In the hub motor of a small indoor robot, this ring turns round a fixed stator. It carries the magnets inside and the tyre outside.
- Magnet ring: 115.94 mm outside, 24 mm long, bonded in. It must sit centred on the ring's mid-plane without a gauge, and the ring must close its magnetic circuit.
- Stator: 109 mm outside. The ring is slid over it with the magnets in place.
- Covers: one on each face, the faces 40 mm apart. Each has a spigot of 115.94 mm, 2.5 mm long, and six M4 screws on a 124 mm circle that reach 6.5 mm in.
- Tyre: rubber, 165 mm outside, vulcanised straight onto the ring.
- Peak torque 12 N m; up to 250 N on the tyre.
- Damp floors, indoors.
- 4,000 a year.

The magnets need iron behind them, so the ring is steel. Seamless S235 tube leaves little to turn away, and zinc plating covers the damp.

The bore is 116 mm, which gives 0.06 mm of play to the magnets and to both cover spigots, so one diameter centres all three. The outside is 132 mm: the 8 mm wall leaves 2 mm of steel on either side of the M4 threads, and the tyre keeps 16.5 mm of rubber. Both faces have six blind threads, 8 mm deep.

A shoulder with a 113 mm bore, 5 mm long, stands 12 mm off the mid-plane. The magnets are pushed against it and are then centred. It ends 0.5 mm short of the cover's spigot. At 12 N m the bond carries 12 / 0.058 = 207 N over some 8,700 mm², only 0.02 MPa. The bore's edges have 0.5 mm chamfers that lead the spigots in.

The model, in CadQuery:

```python
"""Rotor ring."""

import math
import cadquery as cq

RING_D, RING_BORE, RING_W, RING_PCD, RING_SCREWS, RING_THREAD = 132, 116, 40, 124, 6, 8
MAGNET_W, MAGNET_SHOULDER = 24, (113, 5)
PITCH = {3: 0.5, 4: 0.7, 5: 0.8, 6: 1.0}
LEAD_IN = 0.5


def slope(degrees):
    return math.tan(math.radians(degrees))


def polar(radius, angle, y=0):
    """A point at an angle from -y, toward +x."""
    return (radius * math.sin(math.radians(angle)), y - radius * math.cos(math.radians(angle)))


def tube(outside, bore, length):
    return cq.Workplane("XY").circle(outside / 2).circle(bore / 2).extrude(length)


def blind_thread(size, length):
    """A tapped hole down from z = 0, drilled three pitches deeper."""
    core, deep = (size - PITCH[size]) / 2, length + 3 * PITCH[size]
    return (
        cq.Workplane("XZ")
        .polyline([(0, 0), (size / 2, 0), (size / 2, -length), (core, -length), (core, -deep), (0, -deep - core * slope(31))])
        .close()
        .revolve(360, (0, 0, 0), (0, 1, 0))
    )


RING_HOLES = [polar(RING_PCD / 2, k * 360 / RING_SCREWS) for k in range(RING_SCREWS)]

ring = (
    tube(RING_D, RING_BORE, RING_W)
    .translate((0, 0, -RING_W / 2))
    .edges("%CIRCLE")
    .edges(cq.selectors.RadiusNthSelector(0))
    .chamfer(LEAD_IN)
)
# shoulder that sets the magnets over the stator
ring = ring.union(tube(RING_PCD, *MAGNET_SHOULDER).translate((0, 0, -MAGNET_W / 2 - MAGNET_SHOULDER[1])))

thread = blind_thread(4, RING_THREAD)
for x, y in RING_HOLES:
    hole = thread.translate((x, y, RING_W / 2))
    ring = ring.cut(hole).cut(hole.mirror("XY"))

result = ring
```
